Seal a round 7 mm cable where it leaves a plastic motor cover. There is oily mist outside and an encoder inside, at up to 80 °C.

From the inside face of the cover's floor, going out: a hole of 8 mm diameter through the floor, 1.8 mm long (1.4 mm on its front side) and whole all round; then a step out to a 9 mm bore, 11.5 mm long. The longer bore is split lengthwise, one half in the cover and one in a clamp that is screwed on afterwards. The two halves do not seal against each other.

The cable stays still in use, but it must not slide when someone handles the motor. The bush is pushed in from outside before the clamp goes on. 50,000 a year.

Only the short hole in the floor is unbroken, so the seal has to be made there. The split bore can only grip.

I use a nitrile sleeve with a 7 mm bore, oversize on the outside by 0.2 mm a side. Its foot is 8.4 mm across and 1.8 mm long, for the 8 mm hole. There the wall is squeezed from 0.7 to 0.5 mm, onto cable and floor at once. Above it the sleeve is 9.4 mm across, in the 9 mm bore; tightening the clamp presses it on the cable over about 11 mm.

The shoulder between the two rests on the floor's outer face. It sets the depth and keeps the bush from being pushed inside. The total length is 13.3 mm, flush with the end of the bore.

It is compression moulded on a pin, with the mould parting at the shoulder.

CAD program (build123d, mm):

```python
"""Cable bush."""

from build123d import *

cable_d = 7
block_top = 36
notch_floor = 24.5
notch_wall = 1.8
bush_d = 9
bush_foot_d = 8
bush_squeeze = 0.2
bush_foot = notch_floor - notch_wall


def half_section(*corners):
    """An outline of (radius, z) corners, to be revolved about z; a third number rounds the corner."""
    with BuildSketch(Plane.XZ) as section:
        Polygon(*[c[:2] for c in corners], align=None)
        for r, z, radius in (c for c in corners if len(c) == 3):
            fillet(section.vertices().sort_by_distance((r, z, 0))[0], radius)
    return section.sketch


r, foot_r, bore_r, height = bush_d / 2 + bush_squeeze, bush_foot_d / 2 + bush_squeeze, cable_d / 2, block_top - bush_foot
with BuildPart() as bush:
    revolve(half_section((bore_r, 0), (foot_r, 0), (foot_r, notch_wall), (r, notch_wall), (r, height), (bore_r, height)), Axis.Z)

result = bush.part
```
